Each side of a robot's ball-shaped head is closed by a shell with a round ear pod. A loudspeaker sits behind it, and a snap-on disc hides its screws.

Datum: head centre, measured outward along the ear's axis, which dips 5°.
- Ball radius 59. The head's middle band ends 44.5 mm from the upright mid-plane; its lips reach 47.5 mm, at an outer radius of 56.9.
- Metal arm: face at 30 mm, square to the axis, with two M2 threads 13.5 mm above and below it. The loudspeaker, 35 × 15 × 7 mm, lies on the arm between them.
- Disc: 42 mm across, with a bore of 37.8 mm. Its rim is at 51.9 mm and its inner seat at 56.2. An undercut 0.36 mm deep begins at 53.8.
- Eye ring: stands on the ball in front and overhangs the seam, to 45.6 mm from the mid-plane. It is in place before the shell goes on.
- The disc goes on by hand and comes off with a thin blade.
- Sound must get out.
- 10,000 a year.

The disc and the arm lie square to the ear's axis and the screws run along it, so the ABS shell is drawn along that axis and its rim slants by 5°. The wall is 2 mm, and the shell flares from the ball to a rim of 28 mm radius in one sweep.

Inside the rim, a groove surrounds a post for the disc. Four spring arms are cut into the post. Their barbs stand 0.34 mm beyond the disc's bore and catch its undercut. Springy arms are needed because a solid post would have to stretch the disc. Windows beneath the arms let the mould form their undersides.

Twenty-four slots in the groove's floor, each 2.6 × 2.4 mm, give the sound 24 × 6.2 = 150 mm². They lie just outside the disc's edge.

Two tubes reach in to the metal arm, and their screw heads disappear under the disc. The shell's inner radius of 57 mm slips over the band's lips.

The model, in CadQuery:

```python
"""Head side."""

import math
import cadquery as cq

HEAD_R = 59
WALL = 2
DRAFT, BOSS_DRAFT = 1, 0.6
SMALL = dict(clear=2.4, bore=4.8, tube=7.2)  # M2 and 2.2 tapping screws
SEAT = 1.8
SNAP, CATCH_ARM, CATCH_BARB, CATCH_GAP = 0.36, (25, 65), 15, 1.2  # bead of the round caps; degrees that each of their four spring arms and its barb span; slot round it
BAND = 44.5
EAR_TILT = 5  # degrees by which each pod's axis dips, from the head's centre
POD_ROOT, POD_RIM, POD_GROOVE = 35, (28, 57.4), (23.8, 25)  # radii: where the pod flares from the ball; its rim, and how high; its groove at floor and rim
EAR_R = 21
EAR_TOP = 58.6
EAR_FLOOR = 51.3
EAR_SLOTS, EAR_SLOT = 24, (2.6, 3)  # how many; their width, and the height of notches in the disc's rim, which isn't used here
EAR_SPIGOT, EAR_SEAT = 18.9, 56.2
CARRIER_X = 30
EAR_SCREWS = [(0, 13.5), (0, -13.5)]


def pin(x, y, z0, z1, d, draft=0):
    """A round along Z, of diameter d at z0, that grows by the draft toward z1."""
    height, start, way = abs(z1 - z0), cq.Vector(x, y, z0), cq.Vector(0, 0, math.copysign(1, z1 - z0))
    if draft:
        grow = height * math.tan(math.radians(draft))
        return cq.Workplane(obj=cq.Solid.makeCone(d / 2, d / 2 + grow, height, start, way))
    return cq.Workplane(obj=cq.Solid.makeCylinder(d / 2, height, start, way))


def turned(points):
    """A solid of revolution about Z through points (r, z); a point (r, z, "arc") lies on an arc between its neighbours."""
    profile = cq.Workplane("XZ").moveTo(*points[0])
    rest = iter(points[1:])
    for p in rest:
        profile = profile.threePointArc(p[:2], next(rest)) if len(p) == 3 else profile.lineTo(*p)
    return profile.close().revolve(360, (0, 0, 0), (0, 1, 0))


def ball_arc(radius, r0, r1):
    """Points for turned(): an arc of a ball about the origin, between two radii."""
    a, b = math.asin(r0 / radius), math.asin(r1 / radius)
    return [(radius * math.sin(t), radius * math.cos(t), *mark) for t, mark in ((a, ()), ((a + b) / 2, ("arc",)), (b, ()))]


def screw_way(x, y, joint, to):
    """What a screw needs in its tube: counterbore from the side of `to`, and clearance hole."""
    bore = pin(x, y, joint + SEAT, to, SMALL["bore"], BOSS_DRAFT)
    return bore.union(pin(x, y, joint - 1, joint + SEAT + 1, SMALL["clear"]))


def polar(r, degrees):
    return r * math.cos(math.radians(degrees)), r * math.sin(math.radians(degrees))


def stretches(profile, first, last):
    """Four stretches of a turned ring, each between two angles; their ends are drafted."""
    low, high = min(p[1] for p in profile), max(p[1] for p in profile)
    wedge = (
        cq.Workplane("XY", origin=(0, 0, low - 0.1))
        .polyline([polar(13, first), polar(30, first), polar(30, last), polar(13, last)])
        .close()
        .extrude(high - low + 0.2, taper=0.8)
    )
    stretch = turned(profile).intersect(wedge)
    ring = stretch
    for k in range(1, 4):
        ring = ring.union(stretch.rotate((0, 0, 0), (0, 0, 1), 90 * k))
    return ring


def barbs(r, lip):
    """At the free ends of the spring arms that hold a cap whose bead has the radius r."""
    tip = r + SNAP - 0.02
    return stretches([(r - 0.8, lip - 0.13), (r - 0.15, lip - 0.13), (tip, lip + SNAP), (tip, lip + 0.8), (r - 0.4, lip + 2.1), (r - 0.8, lip + 2.1)], CATCH_ARM[0] + 0.5, CATCH_ARM[0] + CATCH_BARB)


def catch_windows(r, lip, low, floor, inner):
    """Through the floor along each spring arm, and under the arm too, from the radius inner."""
    start = [(inner + 0.1, lip - 0.13), (inner, low)]
    return stretches([(r + 1.3, low), (r + 1.2, floor), (r + 0.7, lip + 0.5), (r + 0.48, lip + 0.5), (r - 0.15, lip - 0.13), *start], CATCH_ARM[0] - 4, CATCH_ARM[1])


def catch_slots(inner, outer, low, high):
    """Behind each spring arm, and across its free end."""
    lean = (high - low) * math.tan(math.radians(DRAFT))

    def ring(r0, r1):
        return [(r0, low), (r1, low), (r1 - lean, high), (r0 + lean, high)]

    behind = stretches(ring(inner - CATCH_GAP, inner), CATCH_ARM[0] - 4, CATCH_ARM[1])
    return behind.union(stretches(ring(inner - 0.5, outer), CATCH_ARM[0] - 4, CATCH_ARM[0]))


EAR_LIP = EAR_FLOOR + 2.5
SIDE_RIM, SIDE_LAND = BAND + 0.2, 0.7  # from the mid-plane to the rim; the land there, drawn in from the ball, slides under the eye ring
SIDE_R = math.sqrt(HEAD_R**2 - (SIDE_RIM + SIDE_LAND) ** 2)


def head_side_skin():
    """A cap of the ball that flares in one sweep into the pod's rim; the spigot for the disc stands in its groove."""
    (rim, high), (floor, mouth), r = POD_RIM, POD_GROOVE, EAR_SPIGOT - 0.14
    ball = ball_arc(HEAD_R, HEAD_R - 12, POD_ROOT)
    flare = [((POD_ROOT + rim) / 2 - 0.35, (ball[-1][1] + high - 1.1) / 2 - 0.3, "arc"), (rim, high - 1.1)]
    crest = [((rim + mouth) / 2, high, "arc"), (mouth, high - 1.1)]
    spigot = [(floor, EAR_FLOOR), (r + 0.03, EAR_FLOOR), (r - 0.04, EAR_FLOOR + 3.6), (r - 0.2, EAR_SEAT), (0, EAR_SEAT)]
    dip, rise = math.sin(math.radians(EAR_TILT)), math.cos(math.radians(EAR_TILT))
    seam_plane = cq.Plane(origin=(0, SIDE_RIM * dip, SIDE_RIM * rise), xDir=(1, 0, 0), normal=(0, dip, rise))
    seam = cq.Workplane(seam_plane).circle(SIDE_R).val()
    end = cq.Workplane("XY", origin=(0, SIDE_RIM * dip, HEAD_R + 9)).circle(SIDE_R - 1).val()
    land = cq.Workplane(obj=cq.Solid.makeLoft([seam, end], True))
    return turned([(0, ball[0][1]), *ball, *flare, *crest, *spigot]).intersect(land)


def ear_windows():
    return catch_windows(EAR_SPIGOT, EAR_LIP, BAND + 1, EAR_FLOOR, EAR_SPIGOT - 3)


def ear_slots(r0, r1, low, high):
    return (
        cq.Workplane("XY", origin=(0, 0, low))
        .polarArray((r0 + r1) / 2, 180 / EAR_SLOTS, 360, EAR_SLOTS)
        .rect(r1 - r0, EAR_SLOT[0])
        .extrude(high - low)
    )


top, r, under, floor = EAR_SEAT - WALL, EAR_SPIGOT - WALL, EAR_FLOOR - WALL, POD_GROOVE[0]
ball = ball_arc(HEAD_R - WALL, HEAD_R - 12, POD_ROOT - 5)
side = (
    head_side_skin()
    .cut(turned([(0, ball[0][1]), *ball, (floor + 3.5, EAR_FLOOR + 1.8), (floor + 2.3, EAR_FLOOR + 1.8), (floor + 1.7, under + 1.3), (floor + 0.4, under), (0, under)]))
    .cut(pin(0, 0, top, BAND, 2 * r - 0.4, 2))
    .union(barbs(EAR_SPIGOT, EAR_LIP))
    .cut(ear_windows())
    .cut(catch_slots(r - 0.1, EAR_SPIGOT + 0.5, EAR_LIP - 1, EAR_SEAT + 1))
    .cut(ear_slots(EAR_R + 0.2, floor - 0.2, under - 1, EAR_FLOOR + 1))
)
for x, y in EAR_SCREWS:
    side = side.union(pin(x, y, CARRIER_X, top + 1, SMALL["tube"], BOSS_DRAFT))
    side = side.cut(screw_way(x, y, CARRIER_X, EAR_TOP))

result = side
```
